Design the fixed upper housing of a round floor robot, 100,000 a year. Heights are from the floor, y runs forward from the centre. It sits at z 27 on a base with a centring lip of 137.7 mm radius and, between y −60 and 3, flanks that rise to z 41. It is screwed from below, by 2.6 mm thread-forming screws, through towers that end at z 50, at (±63, −109), (±82, −12) and (±62.5, 104.5). A bin 130 mm wide lifts out between y −41 and 38. A 33 × 20 mm button sits at y 85; its board, 1.6 mm thick with its underside at z 54.4, is screwed up against the housing at (±22.5, 85). A 252 mm lid, its lower edge at z 64.7, turns through 100° on 2.5 mm pins at y 114.5, z 65; open, it must stand 20 N at its far edge. A 6 × 2 mm magnet in the lid, at y −104, and its like in the housing keep it shut. Ahead of y 3 a bumper, 136.6 mm in inner radius, laps the housing at z 65.1, moves back 4 mm and turns by up to 1.7° either way; its tab, 16 mm wide and centred on x 0, reaches back to y 123.5 and rides on the housing at z 52.6. At the tail, a fan blows about 3 l/s through an opening 77 × 21.6 mm centred at z 43.

The shell is visible, carries bosses and openings on many faces and is needed in quantity, so it is injection-moulded in ABS: 2 mm walls, a 2.4 mm deck, and a side wall that leans in by 2° to leave the mould.

The fan's air passes 151 holes of 1.7 mm in seven rows. They all run parallel to y, so one slide pulls every pin although the wall is curved. Blind dimples carry the pattern on to both sides.

In front the shell stands about 5 mm inside the bumper: 4 for travel and 1 to spare.

The open lid's nose presses on a 28 mm wide step, 11.3 mm below the hinge. The hand's 20 N becomes 20 × 240/11.3 = 425 N there, so ten gussets lead it into the deck. Two lugs, each 12 mm wide, hold the pins; the plastic above and below each bore sees (425 + 20)/2/(2 × 1.08 × 12) = 8.6 MPa.

The model, in FreeCAD:

```python
"""Top shell."""

import math
import FreeCAD as App
import Part
from FreeCAD import Vector

WALL, THIN, RIB, DRAFT = 2.0, 1.6, 1.2, 0.6  # shells, small housings, ribs; degrees
PLAY = 0.25  # between moulded faces that slide
PILOT_D = 2.15
BOSS_D = 5.6
BODY_R, SEAM_Z, RIM_Z, RIM_ROUND, RIM_IN_R = 140.0, 27.0, 67.0, 5.5, 130.5
WALL_LEAN = 2.0  # degrees
DECK_Z, DECK_T, GROOVE_R = 64.7, 2.4, 129.5
SEAM_GAP = 0.2
SPLIT_Y, SPLIT_LEAN = 3.0, 2.5  # where the fixed wall ends; degrees
INSET_Y, INSET_Z = -60.0, 41.0
TOWERS = [(63.0, -109.0), (82.0, -12.0), (62.5, 104.5)]
TOWER_Z = 50.0
VENT_D, VENT_STEP, VENT_Z, VENT_RISE, VENT_ROWS = 1.7, 1.43, 33.4, 3.2, 7  # the step in degrees
VENT_OPEN, VENT_BLIND, DIMPLE_DEPTH = 22, 21, 1.05  # in the top row: pierced, and blind on each side
LID_R = 126.0
NOTCH_W = 24.0
HINGE_Y, HINGE_Z, HINGE_R, LID_OPEN = 114.5, 65.0, 2.4, 100.0  # high enough for the lid's edge to pass inside the bumper's rim
LUG_X = (22.0, 34.0)
KNUCKLE_W = 5.7
KNUCKLE_PLAY = 0.3
HINGE_BORE = 2.65
SHELF_Y, SHELF_Z, LID_STOP = 111.0, 52.6, (28.0, 3.0)  # the lid's nose dives here and meets a step
MAGNET_Y, MAGNET_D, MAGNET_H, MAGNET_SKIN = -104.0, 6.0, 2.0, 1.0
BUTTON_Y = 85.0
BUTTON = (33.0, 20.0)
KEY_BOARD_Z = 54.4
KEY_SCREW_X = 22.5
BUMP = 4.0
GUIDE_W, GUIDE_Y, GUIDE_PLAY = 16.0, 123.5, 0.8  # tab that rides on the shelf
SKIRT_BACK = 1.5  # centre of the shell's front, which leaves the bumper room to slide and turn
WHEEL_WELL = (92.0, -43.7, 126.2, 30.0)
WELL = (-66.5, -41.0, 66.5, 38.0)
BOARD_T = 1.6


def tan(degrees):
    return math.tan(math.radians(degrees))


def both(*points):
    """Points of the right half, and their twins on the left."""
    return [(side * x, y) for x, y in points for side in (1, -1)]


def wall_r(z):
    return BODY_R - (z - SEAM_Z) * tan(WALL_LEAN)


DECK_UNDER = DECK_Z - DECK_T
PART_Z = SEAM_Z - SEAM_GAP
SKIRT_R = wall_r(RIM_Z) - WALL - 1 - BUMP + SKIRT_BACK
HINGE_X = (LUG_X[0] - KNUCKLE_PLAY - KNUCKLE_W, LUG_X[1] + KNUCKLE_PLAY + KNUCKLE_W)


def outline(*corners):
    """A polygon; a third number rounds that corner."""
    points = [Vector(corner[0], corner[1], 0) for corner in corners]
    bends = []
    for i, (x, y, *radius) in enumerate(corners):
        point = points[i]
        if radius:
            r = radius[0]
            back = (points[i - 1] - point).normalize()
            on = (points[(i + 1) % len(points)] - point).normalize()
            half = back.getAngle(on) / 2
            reach = r / math.tan(half)
            middle = point + (back + on).normalize() * (r / math.sin(half) - r)
            bends.append((point + back * reach, middle, point + on * reach))
        else:
            bends.append((point,))
    edges = []
    for i, bend in enumerate(bends):
        edges.append(Part.LineSegment(bends[i - 1][-1], bend[0]).toShape())
        if len(bend) == 3:
            edges.append(Part.Arc(*bend).toShape())
    return Part.Face(Part.Wire(edges))


def panel(x0, y0, x1, y1, radius=0.0, grow=0.0):
    """A rectangle between two corners, grown all round."""
    if grow:
        x0, y0, x1, y1 = x0 - grow, y0 - grow, x1 + grow, y1 + grow
    rounding = (radius + grow,) if radius else ()
    return outline(*((x, y, *rounding) for x, y in ((x0, y0), (x1, y0), (x1, y1), (x0, y1))))


def stadium(size, grow=0.0, y=0.0):
    """A bar with round ends."""
    half, r = (size[0] - size[1]) / 2, size[1] / 2 + grow
    return Part.Face(Part.Wire([
        Part.LineSegment(Vector(-half, y - r, 0), Vector(half, y - r, 0)).toShape(),
        Part.Arc(Vector(half, y - r, 0), Vector(half + r, y, 0), Vector(half, y + r, 0)).toShape(),
        Part.LineSegment(Vector(half, y + r, 0), Vector(-half, y + r, 0)).toShape(),
        Part.Arc(Vector(-half, y + r, 0), Vector(-half - r, y, 0), Vector(-half, y - r, 0)).toShape(),
    ]))


def twin(shape):
    """A shape of the right half, and its mirror image."""
    return [shape, shape.mirror(Vector(0, 0, 0), Vector(1, 0, 0))]


def pad(face, z0, z1):
    """Extrudes a face from z0 to z1."""
    return face.translated(Vector(0, 0, z0)).extrude(Vector(0, 0, z1 - z0))


def posts(points, d, z0, z1, draft=DRAFT):
    """Round posts of diameter d at z1, widening toward z0 by the draft."""
    tip, root, height = d / 2, d / 2 + abs(z1 - z0) * tan(draft), abs(z1 - z0)
    feet = [Vector(x, y, min(z0, z1)) for x, y in points]
    if not draft:
        return [Part.makeCylinder(tip, height, foot) for foot in feet]
    low, high = (root, tip) if z1 > z0 else (tip, root)
    return [Part.makeCone(low, high, height, foot) for foot in feet]


def pilots(points, mouth, floor):
    """Cored holes for thread-forming screws."""
    return posts(points, PILOT_D - 2 * abs(floor - mouth) * tan(DRAFT), mouth, floor)


def turned(*corners, start, y=0.0):
    """Revolves a profile of (radius, height) corners about an upright axis, from the start angle."""
    turn = App.Rotation(Vector(0, 0, 1), start) * App.Rotation(Vector(1, 0, 0), 90)
    profile = outline(*corners).transformed(App.Placement(Vector(0, y, 0), turn).toMatrix())
    return profile.revolve(Vector(0, y, 0), Vector(0, 0, 1), 360)


def across(face, x0, x1):
    """Extrudes a profile of (y, z) along x."""
    place = App.Placement(Vector(x0, 0, 0), App.Rotation(Vector(1, 1, 1), 120))
    return face.transformed(place.toMatrix()).extrude(Vector(x1 - x0, 0, 0))


def ahead():
    """Profile of all that lies ahead of the fixed wall's end."""
    low, high = (SPLIT_Y + (RIM_Z - z) * tan(SPLIT_LEAN) for z in (-20, 100))
    return outline((low, -20), (200, -20), (200, 100), (high, 100))


def inset_zone(gap=0.0):
    """Profile of the black insets on both flanks."""
    return outline((INSET_Y - gap - 0.3, PART_Z), (20, PART_Z), (20, INSET_Z + gap), (INSET_Y - gap + 0.4, INSET_Z + gap))


def rim_corners(inside=False):
    """Wall and rounded rim, as the shell and the bumper share them."""
    return (wall_r(RIM_Z - WALL * inside) - WALL * inside, RIM_Z - WALL * inside, RIM_ROUND - WALL * inside)


def shell_back(inside=False):
    """The rear of the shell, filled; or the room inside it."""
    if inside:
        return turned((0, SEAM_Z), (BODY_R - WALL, SEAM_Z), rim_corners(True), (GROOVE_R + 2.6, RIM_Z - WALL),
                      (GROOVE_R + 1.3, DECK_UNDER), (0, DECK_UNDER), start=90)
    form = turned((0, SEAM_Z), (BODY_R, SEAM_Z), rim_corners(), (RIM_IN_R + 0.3, RIM_Z, 1.2),
                  (GROOVE_R, DECK_Z), (0, DECK_Z), start=90)
    return form.cut(across(ahead(), -150, 150))


def shell_front(inside=False):
    """The front of the shell, which stands back by the bumper's travel, filled; or the room inside it."""
    w, bottom = WALL * inside, SHELF_Z - WALL
    skirt, top = SKIRT_R - w, DECK_UNDER if inside else DECK_Z
    form = turned((0, bottom), (skirt + (DECK_Z - bottom) * tan(1), bottom), (skirt, top, 3.5 - w), (0, top),
                  start=-90, y=-SKIRT_BACK)
    form = form.cut(across(outline((SHELF_Y - w, SHELF_Z - w), (200, SHELF_Z - w), (200, 80),
                                   (SHELF_Y - w - (80 - SHELF_Z + w) * tan(1), 80)), -150, 150))
    if not inside:
        form = form.common(across(ahead(), -150, 150))
    return form


def vent_pins():
    """The core pins of the exhaust band, which all leave toward the tail: long ones pierce it, short ones dimple it."""
    pins = []
    aft = Vector(0, 1, 0)
    for row in range(VENT_ROWS):
        z, pierced = VENT_Z + row * VENT_RISE, VENT_OPEN - row % 2
        for k in range(-VENT_BLIND, pierced + VENT_BLIND):
            angle = (k - (pierced - 1) / 2) * VENT_STEP - 90
            out = Vector(math.cos(math.radians(angle)), math.sin(math.radians(angle)), 0)
            spot = out * wall_r(z) + Vector(0, 0, z)
            if 0 <= k < pierced:
                pins.append(Part.makeCylinder(VENT_D / 2, WALL + 1.2, spot - aft * 0.6, aft))
            else:  # slimmer as the wall turns away, so that the dimples keep their size
                shank = Part.makeCylinder(VENT_D / 2 * math.sqrt(-out.y), 4, spot - aft * 1.2, aft)
                outside = Part.makeBox(10, 20, 10, Vector(0, -10, -5))
                outside.Placement = App.Placement(spot - out * DIMPLE_DEPTH, App.Rotation(Vector(0, 0, 1), angle))
                pins.extend(shank.common(outside).Solids)
    return pins


LUG_WINDOW = (LUG_X[0] - 1, SHELF_Y - 0.5, LUG_X[1] + 1, HINGE_Y + HINGE_R + 1)  # lets the core reach each lug
LUG_ROOT_Z, SHUT_OFF = HINGE_Z - HINGE_R - 1.1, 3.5  # degrees by which steel that shuts on steel leans


def lug_window(side, z):
    (x0, y0, x1, y1), lean = LUG_WINDOW, (z - SHELF_Z + WALL) * tan(SHUT_OFF)
    window = panel(side * (x0 + lean), y0 + lean / 5, side * (x1 - lean), y1 - lean)
    return window.translated(Vector(0, 0, z)).OuterWire


def gusset(x):
    """An upright rib under the deck, narrowing downward by the draft."""
    x0, x1, y0, y1 = x - 0.75, x + 0.75, SHELF_Y - 13, SHELF_Y - 1
    slim = (DECK_UNDER - SHELF_Z) * tan(DRAFT)
    wedge = Part.makeWedge(x0, -DECK_UNDER, y0, y0 + slim, x0 + slim, x1, -SHELF_Z, y1, y1 - slim, x1 - slim)
    return wedge.rotated(Vector(0, 0, 0), Vector(1, 0, 0), -90)


def plain_shell():
    """The top shell without its exhaust band."""
    key_bosses = both((KEY_SCREW_X, BUTTON_Y))
    front = shell_front().cut(shell_front(inside=True))

    # gussets lead the push on the lid's stop into the deck
    gusset_zone = across(outline((SHELF_Y - 13, DECK_UNDER), (SHELF_Y - 13, DECK_UNDER - 1), (SHELF_Y - WALL, SHELF_Z + 1),
                                 (SHELF_Y, SHELF_Z + 1), (SHELF_Y, DECK_UNDER)), -50, 50)
    gussets = []
    for x in (6, HINGE_X[0], LUG_X[0] + 2, LUG_X[1] - 2, HINGE_X[1]):
        for side in (1, -1):
            gussets.extend(gusset(side * x).common(gusset_zone).Solids)

    shell = shell_back().cut(shell_back(inside=True))
    shell = shell.fuse(front).removeSplitter()
    shell = shell.cut(across(inset_zone(SEAM_GAP), -150, 150))

    # bosses and seats under the deck
    shell = shell.fuse(posts(both(*TOWERS), BOSS_D, DECK_UNDER, TOWER_Z)
                       + posts(key_bosses, BOSS_D, DECK_UNDER, KEY_BOARD_Z + BOARD_T))
    shell = shell.cut(pilots(both(*TOWERS), TOWER_Z, DECK_UNDER)
                      + pilots(key_bosses, KEY_BOARD_Z, DECK_UNDER + 0.7))
    shell = shell.fuse(posts([(0, MAGNET_Y)], MAGNET_D + 2.6, DECK_UNDER, DECK_Z - MAGNET_SKIN - MAGNET_H, 0))
    shell = shell.cut(posts([(0, MAGNET_Y)], MAGNET_D + 0.15, DECK_UNDER - 2, DECK_Z - MAGNET_SKIN, 0))
    ribs = [pad(panel(x - RIB / 2, -100, x + RIB / 2, WELL[1] - 5), DECK_UNDER, DECK_UNDER - 3) for x in (-55, 55)]
    ribs += twin(pad(panel(WELL[2] + 5, -RIB / 2 - 30, WHEEL_WELL[0] - 3.5, RIB / 2 - 30), DECK_UNDER, DECK_UNDER - 3))
    shell = shell.fuse(ribs)

    # openings for bin, button and fingertip
    shell = shell.cut(pad(panel(*WELL, 4, 0.2), DECK_Z + 1, DECK_UNDER))
    collar = Part.makeLoft([
        stadium(BUTTON, 1.7, BUTTON_Y).translated(Vector(0, 0, DECK_Z)).OuterWire,
        stadium(BUTTON, 1.7 - tan(DRAFT), BUTTON_Y).translated(Vector(0, 0, DECK_Z + 1)).OuterWire,
    ], True, True)
    shell = shell.fuse(collar)
    shell = shell.cut(pad(stadium(BUTTON, PLAY + 0.1, BUTTON_Y), DECK_Z + 1, DECK_UNDER))
    shell = shell.cut(pad(stadium((NOTCH_W, 9), y=-LID_R + 3.5), DECK_Z + 1, DECK_UNDER - 1))

    # hinge lugs, the lid's stop and the bumper's guide
    lug = outline((SHELF_Y - 1, LUG_ROOT_Z), (HINGE_Y + HINGE_R, HINGE_Z - HINGE_R, HINGE_R - 0.1), (HINGE_Y + HINGE_R, HINGE_Z + HINGE_R, HINGE_R - 0.1),
                  (HINGE_Y - 1.8, HINGE_Z + HINGE_R, 2), (HINGE_Y - 7, DECK_Z), (SHELF_Y - 1, DECK_Z - 1))
    for side in (1, -1):
        shell = shell.cut(Part.makeLoft([lug_window(side, z) for z in (SHELF_Z - WALL, LUG_ROOT_Z)], True))
        shell = shell.fuse(across(lug, *sorted(side * x for x in LUG_X)))
    shell = shell.cut(Part.makeCylinder(HINGE_BORE / 2, 2 * LUG_X[1] + 1, Vector(-LUG_X[1] - 0.5, HINGE_Y, HINGE_Z), Vector(1, 0, 0)))
    shell = shell.fuse(pad(panel(-LID_STOP[0] / 2, SHELF_Y - 0.5, LID_STOP[0] / 2, LID_STOP_Y), SHELF_Z, SHELF_Z + LID_STOP[1]))
    shell = shell.fuse(gussets)
    guide = panel(GUIDE_W / 2 + GUIDE_PLAY, GUIDE_Y - 2, GUIDE_W / 2 + GUIDE_PLAY + THIN, GUIDE_Y + 6)
    shell = shell.fuse(twin(pad(guide, SHELF_Z, SHELF_Z + 2.4)))
    return shell.removeSplitter()


LID_STOP_Y = HINGE_Y + (LID_R - HINGE_Y) * math.cos(math.radians(LID_OPEN)) + (DECK_Z - HINGE_Z) * math.sin(math.radians(LID_OPEN))

result = plain_shell().cut(vent_pins())
Part.show(result)
```
